This is the left wall of the cover over a firefighting robot's pipework and electronics. x runs forward from the robot's middle, y left from its centre plane, z up from the floor.

The wall's outside is at y 365. It turns the rear corner and meets the back panel's edge at y 344, on the plane x -436. The front wall's outside is at x -46. The roof lid's underside is at z 582, falling from x -113 to z 540 at the front. Two 24 mm hinges sit at x -383 and -177.

A dished panel lies against the inside. Its hollow is 157 high, centred on z 472.5, ends in a half circle about x -188, and continues round the rear corner. A warning lamp's row of lenses, 91 x 11 mm, is centred on x -343, z 342. Two M4 screws enter at x -70, z 321 and 350. Ahead of x -63 a side rail takes over, below z 360 there and z 382 at the front.

The wall carries the lid and, at z 312, a 2.5 kg instrument shelf, in heat and spray. Sixty a year.

With so little load, what matters is a smooth wall that welds easily to its neighbours. I use 1.9 mm DC01, cut by laser, folded once, trimmed and painted. The fold has a 16 mm inside radius and leaves a 21 mm return to the back panel's edge. The bend takes 17.9 mm of that, and the 3.1 mm left flat is too short to rest on a press brake's die. So the blank is cut 20 mm longer at this edge, and the spare strip comes off after folding. The model shows the wall trimmed.

The window follows the panel's hollow: 157 mm high, round at the front, and open through the corner and the return. The panel's rim can then be welded behind its edge, and the hollow runs on to the rear without a bar across it.

The top edge stays 3 mm below the lid, with two 25 mm notches for the hinges. The lower edge climbs from z 295 at the rear to 309. At x -64 it steps up to 361 and then slopes to 385 at the front, which leaves a seam of 1 to 2 mm to the side rail. A round-ended slot of 100 x 19 mm lets the lamp shine out, and two 4.5 mm holes take the M4 screws.

The model, in build123d:

```python
"""Left housing side."""

import math
from functools import cache
from build123d import *

SKIN_T = 1.9
CLEAR = {3: 3.4, 4: 4.5, 5: 5.5, 6: 6.6, 8: 9, 10: 11, 12: 13.5, 16: 17.5}
BODY_HALF, BODY_REAR, BODY_FRONT, BODY_TOP, BODY_CORNER = 365, -436, -46, 582, 16
BODY_IN, REAR_HALF = BODY_HALF - SKIN_T, 344
ROOF_BREAK, ROOF_EAVE, ROOF_R = -113, 540, 75
WINDOW_Z = 472.5
WINDOW_R = 78.5
WINDOW_X = -188
SKIRT_SEAM, SKIRT_REAR, SKIRT_FRONT = -63, 295, 309
LAMP_SLOT = (-343, 342)
HINGES_X = (-383, -177)
HINGE_LONG = 24
SKIRT_SCREWS = [(-70, 321), (-70, 350)]
TOP = Plane.XY
SIDE = Plane.XZ
UP = (0, 0, 1)
CUT, KEEP = Mode.SUBTRACT, Mode.INTERSECT


def outline(points):
    """A face through (u, v) corners. A third number rounds the corner, or chamfers it if negative."""
    corners = []
    for before, corner, after in zip([points[-1], *points], points, [*points[1:], points[0]]):
        p, size = Vector(corner[:2]), corner[2] if len(corner) > 2 else 0
        a, b = (Vector(before[:2]) - p).normalized(), (Vector(after[:2]) - p).normalized()
        half = math.radians(a.get_angle(b)) / 2
        back = size / math.tan(half) if size > 0 else -size
        crown = p + (a + b).normalized() * size * (1 / math.sin(half) - 1) if size > 0 else None
        corners.append((p + a * back, crown, p + b * back))
    edges = []
    for (start, crown, end), following in zip(corners, corners[1:] + corners[:1]):
        if crown is not None:
            edges.append(Edge.make_three_point_arc(start, crown, end))
        elif (end - start).length > 1e-6:
            edges.append(Edge.make_line(start, end))
        if (following[0] - end).length > 1e-6:
            edges.append(Edge.make_line(end, following[0]))
    face = Face(Wire(edges))
    return face if face.normal_at().Z > 0 else -face


def rectangle(u0, u1, v0, v1, corner=0):
    return [(u0, v0, corner), (u1, v0, corner), (u1, v1, corner), (u0, v1, corner)]


def centred(long, wide, corner=0, at=(0, 0)):
    return rectangle(at[0] - long / 2, at[0] + long / 2, at[1] - wide / 2, at[1] + wide / 2, corner)


def both_v(points):
    """The corners, and their mirror image across v = 0."""
    return points + [(p[0], -p[1], *p[2:]) for p in reversed(points) if p[1]]


def folded(points, thick, radius):
    """The section of a folded sheet that lies to the left of a line. radius is inside each bend, unless its corner has its own."""
    line = [Vector(p[:2]) for p in points]
    lefts = [Vector(a.Y - b.Y, b.X - a.X).normalized() for a, b in zip(line, line[1:])]
    near, far = [], []
    for k, p in enumerate(line):
        a, b = lefts[max(k - 1, 0)], lefts[min(k, len(lefts) - 1)]
        q, inside, turn = p + (a + b) * (thick / (1 + a.dot(b))), points[k][2] if len(points[k]) > 2 else radius, a.cross(b).Z
        bent = abs(turn) > 1e-9
        near.append((p.X, p.Y, bent * (inside + thick * (turn > 0))))
        far.append((q.X, q.Y, bent * (inside + thick * (turn < 0))))
    return near + far[::-1]


def prism(plane, points, start, end, mode=Mode.ADD):
    """Extrudes an outline from one height above its plane to another."""
    extrude(plane.offset(start) * outline(points), end - start, dir=plane.z_dir, mode=mode)


def rounds(plane, spots, diameter, start, end, mode=Mode.ADD):
    """Round bosses from one height above the plane to another."""
    with Locations(plane.offset((start + end) / 2)), Locations(*spots):
        Cylinder(diameter / 2, abs(end - start), mode=mode)


def holes(plane, spots, diameter, start, end):
    rounds(plane, spots, diameter, start, end, CUT)


def mirrored(piece):
    with BuildPart() as other:
        add(piece.mirror(SIDE))
    return other.part


CORNER_AXIS = Axis((BODY_REAR + BODY_CORNER + SKIN_T, BODY_CORNER - BODY_IN, 0), UP)


def round_ended(rear, centre, radius):
    """A window along the housing's side, round at the front."""
    return both_v([(rear, radius), (centre + radius, radius, radius)])


@cache
def make_right_housing_side():
    window, top = SIDE.shift_origin((0, 0, WINDOW_Z)), BODY_TOP - 3
    with BuildPart() as side:
        prism(TOP, folded([(BODY_REAR, -REAR_HALF), (BODY_REAR, -BODY_HALF), (BODY_FRONT, -BODY_HALF)], SKIN_T, BODY_CORNER), SKIRT_REAR, top)
        prism(SIDE, [(BODY_REAR - 1, SKIRT_REAR), (CORNER_AXIS.position.X, SKIRT_REAR), (SKIRT_SEAM - 1, SKIRT_FRONT), (SKIRT_SEAM - 1, 361), (BODY_FRONT, 385), (BODY_FRONT, ROOF_EAVE - 3),
                     (ROOF_BREAK - 0.5, top, ROOF_R - 3), (BODY_REAR - 1, top)], 0, BODY_HALF, KEEP)
        prism(window, round_ended(BODY_REAR - 1, WINDOW_X, WINDOW_R), 0, BODY_HALF, CUT)
        prism(SIDE, centred(100, 19, 9.5, LAMP_SLOT), 0, BODY_HALF, CUT)
        for x in HINGES_X:
            prism(SIDE, centred(HINGE_LONG + 1, 7, at=(x, top)), 0, BODY_HALF, CUT)
        holes(SIDE, SKIRT_SCREWS, CLEAR[4], 0, BODY_HALF)
    return side.part


@cache
def make_left_housing_side():
    return mirrored(make_right_housing_side())


result = make_left_housing_side()
```
